The goods carrier on a picking robot is a light rack, 765 mm high, with two floors between its bottom and top, open to the rear. Design its side wall, one part for left and right. Use the wall's outer face, the rack's front face and its middle height as datums.

The wall starts at the front and ends 405 mm behind it. The two floors are 3 mm polypropylene sheets, centred 135.5 mm above and below the middle. Each has 20 mm flanges that lie on the wall's inside, and a tab at the front, 50 mm wide and centred 43 mm in from the outer face. A 3 mm back sheet stands 3 to 6 mm behind the front face. Any floor may carry 36 kg, half of it to each side. Two people lift the empty rack off by its sides. Upstands leave 502 mm for its 486 mm width. 4,000 a year.

Polypropylene joins to the floors by spot welds and takes knocks, so the wall is 3 mm sheet of the same kind, cut flat and folded hot once. A mould for a wall 765 mm high would cost far more than it saves.

The fold gives a flap 76 mm wide across the front. It stiffens the wall's edge and lies on the back sheet, where the two are welded. Two slots of 51 x 3.4 mm in the flap take the floors' tabs, so a loaded floor hangs in the sheet as well as on its welds. Half of 36 kg is 177 N, little for a wall 3 mm thick and about 400 mm deep.

The slots lie 135.5 mm above and below the middle, and the hand hole sits at mid height. Turned over, the same wall therefore fits the other side. The hole is 100 x 36 mm with round ends, enough for four fingers.

The part in build123d (millimetres):

```python
"""Tote side: the rack's left wall, drawn upright with the front toward -y. The origin is at middle height on the rack's centre plane; the wall's outer face is at x = 243 and the rack's front face at y = -176."""

import math
from build123d import *

def polar(r, degrees):
    return r * math.cos(math.radians(degrees)), r * math.sin(math.radians(degrees))


def both_x(*points):
    """The points and their twins across the centre plane."""
    return [(side * p[0], *p[1:]) for p in points for side in (1, -1)]


SHEET, SHEET_R = 3, 3  # the metal shelf under the rack, and its inside bend radius; the wall's own are both TOTE_T
SHELF_Z = 452
TOTE_X, TOTE_Y, TOTE_Z, TOTE_T = 243, (-176, 229), (SHELF_Z + SHEET, 1220), 3
TOTE_FLAP, TOTE_HANDLE, TOTE_FLOORS = 76, (100, 36, 22), (700.5, 971.5)
TOTE_TABS = both_x((200, 50), (60, 70))
FROM_EDGE = (Align.CENTER, Align.MIN)


def across(y):
    """The plane at y, drawn in x and z; its normal is -y."""
    return Plane.XZ.offset(-y)


def along(x):
    """The plane at x, drawn in y and z; its normal is +x."""
    return Plane.YZ.offset(x)


def fold(flat, at, way, length, angle, t=SHEET, r=SHEET_R):
    """Adds a bend to the sheet that lies on the plane flat, at the edge whose middle is at and which faces way. Returns the flange's plane: x along the bend, y away from it."""
    out = flat.from_local_coords(polar(1, way)) - flat.origin
    edge = Plane(flat.from_local_coords(at), x_dir=out.cross(flat.z_dir), z_dir=flat.z_dir)
    hinge = Axis(edge.from_local_coords((0, 0, t + r if angle > 0 else -r)), edge.x_dir * math.copysign(1, angle))
    corners = [edge.from_local_coords((x, 0, z)) for x, z in ((-length / 2, 0), (length / 2, 0), (length / 2, t), (-length / 2, t))]
    add(Solid.revolve(Face(Wire.make_polygon(corners)), abs(angle), hinge))
    origin = hinge.position + (edge.origin - hinge.position).rotate(Axis((0, 0, 0), hinge.direction), abs(angle))
    return Plane(origin, x_dir=edge.x_dir, z_dir=edge.z_dir.rotate(Axis((0, 0, 0), hinge.direction), abs(angle)))


def flange(plane, width, leg, t=SHEET, corner=3):
    """Adds a plain flange with rounded corners on the plane that fold() returned."""
    with BuildSketch() as outline:
        Rectangle(width, leg, align=FROM_EDGE)
        fillet(outline.vertices().group_by(Axis.Y)[-1], corner)
    extrude(plane * outline.sketch, amount=t, dir=plane.z_dir)


def tote_slots(middle, tabs):
    """The slots for the tabs of both floors, in a wall whose middle height is y = 0."""
    with BuildSketch() as slots:
        for x, width in tabs:
            with Locations(*[(x, z + TOTE_T / 2 - middle) for z in TOTE_FLOORS]):
                Rectangle(width + 1, TOTE_T + 0.4)
    return slots.sketch


t, height, front = TOTE_T, TOTE_Z[1] - TOTE_Z[0], TOTE_Y[0] + 2 * TOTE_T
side = along(TOTE_X - t)
with BuildPart() as wall:
    with BuildSketch(side):
        with Locations(((front + TOTE_Y[1]) / 2, 0)):
            Rectangle(TOTE_Y[1] - front, height)
        with Locations((TOTE_HANDLE[2], 0)):
            SlotOverall(*TOTE_HANDLE[:2], mode=Mode.SUBTRACT)
    extrude(amount=t)
    flange(fold(side, (front, 0), 180, height, -90, t, t), height, TOTE_FLAP - 2 * t, t, 2)
    extrude(across(TOTE_Y[0]) * tote_slots(sum(TOTE_Z) / 2, TOTE_TABS[:1]), amount=t, dir=(0, 1, 0), mode=Mode.SUBTRACT)

result = wall.part
```
